This gear drives a robot's wheel from a 30-tooth stainless pinion of module 0.5 and 20° pressure angle, whose axis is 18.75 mm away. It must turn the wheel 1.5 times slower and pass 0.12 N m at its peak. It sits on a 4 mm shaft with a flat 1.5 mm from the centre, in the 8 mm between a bearing and the wheel's hub. The pinion's teeth lie 4.5 to 8 mm from the bearing's face. That bearing's inner ring is 5.6 mm across; the ring round it stands still, flush with it. A motor's end reaches 4 mm out from the same face, starting 7.75 mm beside the shaft. The yearly need is 40, for dry indoor use.

The ratio and centre distance ask for 45 teeth. The gear is turned from brass C360 and hobbed; brass runs well, dry, against a stainless pinion.

At 0.12 N m the teeth carry 0.12 / 0.01125 = 10.7 N. On a 3.5 mm face that is about 15 MPa at their roots, so the face needs no more width. The teeth are thinned by 0.06 mm for backlash.

The toothed disc is 23.5 mm across and would hit the neighbouring motor if it sat by the bearing. It therefore takes the outer 3.5 mm, in line with the pinion and 0.5 mm clear of the motor's end. The hub, 10 mm across and 4 mm long, faces the bearing and takes an M2.5 set screw.

A 5.5 mm nose, 0.5 mm long, touches only the bearing's inner ring and keeps the hub off the standing ring.

The model, in build123d:

```python
"""Wheel gear. Its teeth run from z = 0 up, away from the bearing; the hub and nose lie below, and the bearing's face is at z = -4.5."""

from math import acos, cos, degrees, pi, radians, sin, tan
from build123d import *

M2_5 = 2.5
LEAD_IN = 0.3
HUB_D = 10
MODULE = 0.5
GEAR_TEETH = 45
BACKLASH = 0.06
PRESSURE_ANGLE = 20
HUB_BORE = 4.02
AXLE_HEAD_D = 5.5
GEAR_FACE = 3.5
GEAR_HUB = 4
GEAR_NOSE = 0.5
UP, DOWN = (Align.CENTER, Align.CENTER, Align.MIN), (Align.CENTER, Align.CENTER, Align.MAX)


def polar(r, angle, centre=(0, 0)):
    return (centre[0] + r * cos(radians(angle)), centre[1] + r * sin(radians(angle)))


def bore_mouths(part, d):
    """The round edges of a bore along z, lowest first."""
    return part.edges().filter_by(GeomType.CIRCLE).filter_by(lambda e: abs(2 * e.radius - d) < 1e-3).sort_by(Axis.Z)


def gear_outline(teeth):
    """Involute teeth, the first one centred on +x."""
    pitch_r = MODULE * teeth / 2
    base_r, root_r, tip_r = pitch_r * cos(radians(PRESSURE_ANGLE)), pitch_r - 1.25 * MODULE, pitch_r + MODULE
    involute = lambda r: tan(acos(base_r / r)) - acos(base_r / r)
    half = lambda r: degrees((pi * MODULE / 2 - BACKLASH) / (2 * pitch_r) + involute(pitch_r) - involute(max(r, base_r)))
    with BuildSketch() as outline:
        with BuildLine():
            for k in range(teeth):
                mid, step = 360 * k / teeth, 360 / teeth
                for s in (-1, 1):
                    ThreePointArc(*[polar(r, mid + s * half(r)) for r in (root_r, pitch_r, tip_r)])
                ThreePointArc(*[polar(tip_r, mid + s * half(tip_r)) for s in (-1, 0, 1)])
                ThreePointArc(polar(root_r, mid + half(root_r)), polar(root_r, mid + step / 2), polar(root_r, mid + step - half(root_r)))
        make_face()
    return outline.sketch


teeth = GEAR_TEETH
nose = GEAR_NOSE

with BuildPart() as gear:
    extrude(gear_outline(teeth), GEAR_FACE)
    Cylinder(HUB_D / 2, GEAR_HUB, align=DOWN)
    if nose:  # bears on the inner ring of the bearing
        Cylinder(AXLE_HEAD_D / 2, GEAR_HUB + nose, align=DOWN)
    Hole(HUB_BORE / 2)
    chamfer(bore_mouths(gear, HUB_BORE)[0], LEAD_IN)
    with Locations(Location((0, 0, -GEAR_HUB / 2), (-90, 0, 0))):
        Cylinder(M2_5 / 2, HUB_D / 2, align=UP, mode=Mode.SUBTRACT)

result = gear.part
```
